The rear ball bearing of a servomotor sits in a shield and must not creep forward when a pulley is drawn off the shaft; this part holds its outer ring there. Taking the bearing's front face as datum, the outer ring is 35 mm across, the inner ring turns within 21.4 mm, and the shield's hub, 54 mm across, begins 1.8 mm behind. Three M3 screws come through the hub from the rear on a 46 mm circle, with tips 4.5 mm ahead of the datum; a turning ring 27 mm across ends 6 mm ahead, the bore around is 65.2 mm, and 1,200 motors are built a year.

To lock the bearing, the screws must squeeze its outer ring and not the hub. So the plate touches the ring first: its rim reaches 1.5 mm over the bearing and stops 0.3 mm short of the hub.

The rim's 35.1 mm bore fits round the outer ring and centres the plate, so its threads meet the screws. Inside, a 30 mm hole leaves a 2.5 mm wide band pressing on the outer ring, well clear of the turning inner ring.

The plate is 4 mm thick ahead of the bearing and 5.5 mm at the rim. That gives the M3 screws eleven turns of thread and leaves 2 mm to the turning ring. The outside matches the hub at 54 mm.

Every face is round, so it is turned from 6061-T6 bar in one holding, which keeps pressing face and pilot square; then three holes are drilled and tapped.

The model, in build123d:

```python
"""Retaining plate. Its front face is at z = 0 and z points rearward, so the bearing's front face lies at z = 4."""

from build123d import *

EDGE = 0.3  # broken edges
REAR_BEARING = (15, 35, 11, 21.4)
SMALL_M = 3
REAR_HUB_D = 54
REAR_LIP_D = 30
PLATE_T = 4
PLATE_PCD = 46
PLATE_ANGLE = 30
PLATE_RIM, PLATE_PILOT_D = 1.5, REAR_BEARING[1] + 0.1


def half_section(points, rounds=()):
    """A section to revolve about z, from (diameter, z) corners; rounds: (index of a corner, radius)."""
    with BuildSketch() as section:
        Polygon(*[(d / 2, z) for d, z in points], align=None)
        for index, radius in rounds:
            fillet(section.vertices().sort_by_distance((points[index][0] / 2, points[index][1], 0))[0], radius)
    return Plane.XZ * section.sketch


PLATE_BORE = [(PLATE_PILOT_D + 2 * EDGE, PLATE_T + PLATE_RIM), (PLATE_PILOT_D, PLATE_T + PLATE_RIM - EDGE), (PLATE_PILOT_D, PLATE_T), (REAR_LIP_D, PLATE_T), (REAR_LIP_D, 0)]

with BuildPart() as plate:
    revolve(half_section([*PLATE_BORE, (REAR_HUB_D, 0), (REAR_HUB_D, PLATE_T + PLATE_RIM)]), Axis.Z)
    with PolarLocations(PLATE_PCD / 2, 3, PLATE_ANGLE):
        Hole(SMALL_M / 2)

result = plate.part
```
